We need 100 a year of the piece that the hand holds on a small crank for raising a camera rail outdoors. It turns freely on a fixed brass sleeve, 7 mm in diameter and 32 mm long, that stands 58 mm from the crank's axis, clamped between a 20 mm washer at the arm and a 9 mm washer at the free end. The crank slips at 1.1 N m, so the hand never pushes with more than about 19 N, but it makes a hundred turns at a time, with dusty or wet fingers.

A hundred turns with a grip that rubs in the palm is unpleasant, so this one spins on its sleeve. Acetal runs dry on brass, doesn't rust and isn't cold to hold. It is turned from rod in one piece.

The 7.2 mm bore leaves 0.1 a side on the sleeve. The length is 31.4 mm against the sleeve's 32, so the washers clamp the sleeve and leave the grip 0.6 mm of end play. The 9 mm washer still overlaps the bore by 0.9 mm a side and keeps the grip on.

At 13 mm outside the wall is 2.9 mm, ample for 19 N, and fingers close round it easily. The free end has a 1.5 mm chamfer for the hand; its face is then 10 mm across, still wider than the washer that holds it.

CAD program (CadQuery, mm):

```python
"""Crank grip."""

import cadquery as cq

EYE_D = 7.2
EYE_W = 31.4
GRIP_D = 13


def make_crank_grip():
    return (
        cq.Workplane("XY")
        .circle(GRIP_D / 2)
        .extrude(EYE_W)
        .faces(">Z")
        .chamfer(1.5)
        .faces(">Z")
        .workplane()
        .hole(EYE_D)
    )


result = make_crank_grip()
```
